- Two streams of mortar go down one stem to a printing nozzle. This part keeps the wall's core mortar apart from the mortar for its faces.
- The stem's bore is 33 mm. Each stream needs a clear way of at least 15 mm.
- Datum: the top face of the valve body. The part hangs there from a small welded collar and ends in a socket in the nozzle, whose floor is 448 mm below. Holes at both ends are made to suit its diameter and place.
- Pressure: up to 10 bar, inside or outside alone.
- Sandy, alkaline mortar; rinsed after each print.
- Needed: one a year.

Two clear ways of 15 mm leave only 3 mm of the 33 mm bore for walls and play. A tube in the middle could never do it, so this one lies along the back of the stem.

With 17.2 mm outside and a 1 mm wall, its bore is 15.2 mm. Set 0.4 mm from the stem's back, it leaves 33 − 17.2 − 0.4 = 15.4 mm in front. A 1.5 mm wall at the same outside size would narrow the core's way to 14.2 mm.

The thin wall is strong enough: 10 bar from outside presses it with 1 × 17.2 / (2 × 1) = 8.6 MPa. Stainless 304 bears the wet cement and takes the collar's weld.

It is sawn to 447 mm, so 0.5 mm stays free at each end and the flanges above close on their seal, not on the tube.

The part in CadQuery (millimetres):

```python
"""Core tube. Its lower end lies on z = 0 and z points up; the valve body's top face, the brief's datum, is at z = 447.5."""

import cadquery as cq

STILE_W = 90
BLOCK_H = 30
BEAM_Z = 2600
BEAM_LOW = BEAM_Z - STILE_W / 2
TRACK_T = 8
TRACK_Z = BEAM_LOW - TRACK_T
CART_T = 12
CART_TOP = TRACK_Z - BLOCK_H
CART_Z = CART_TOP - CART_T
UNION_HEAD_H = 58
UNION_HOUSING_H = 44
COLLAR_H = 27
HOUSING_TOP = CART_Z - UNION_HEAD_H
HOUSING_Z = HOUSING_TOP - UNION_HOUSING_H
DIVIDER_H = 54
DIVIDER_Z = HOUSING_Z - COLLAR_H - DIVIDER_H
TABLE_T = 8
DOWN_PIPE = 86
UPPER_H = 80
LOWER_H = 100
UPPER_Z = DIVIDER_Z - TABLE_T - DOWN_PIPE - UPPER_H / 2
LOWER_Z = UPPER_Z - UPPER_H / 2 - LOWER_H / 2
CORE_D = 17.2
CORE_T = 1
STEM_TOP = LOWER_Z - LOWER_H / 2
TIP_Z = 1658
CORE_FLOOR = 42


def make_core_tube():
    return (
        cq.Workplane("XY")
        .circle(CORE_D / 2)
        .circle(CORE_D / 2 - CORE_T)
        .extrude(STEM_TOP + LOWER_H - TIP_Z - CORE_FLOOR - 1)
    )


result = make_core_tube()
```
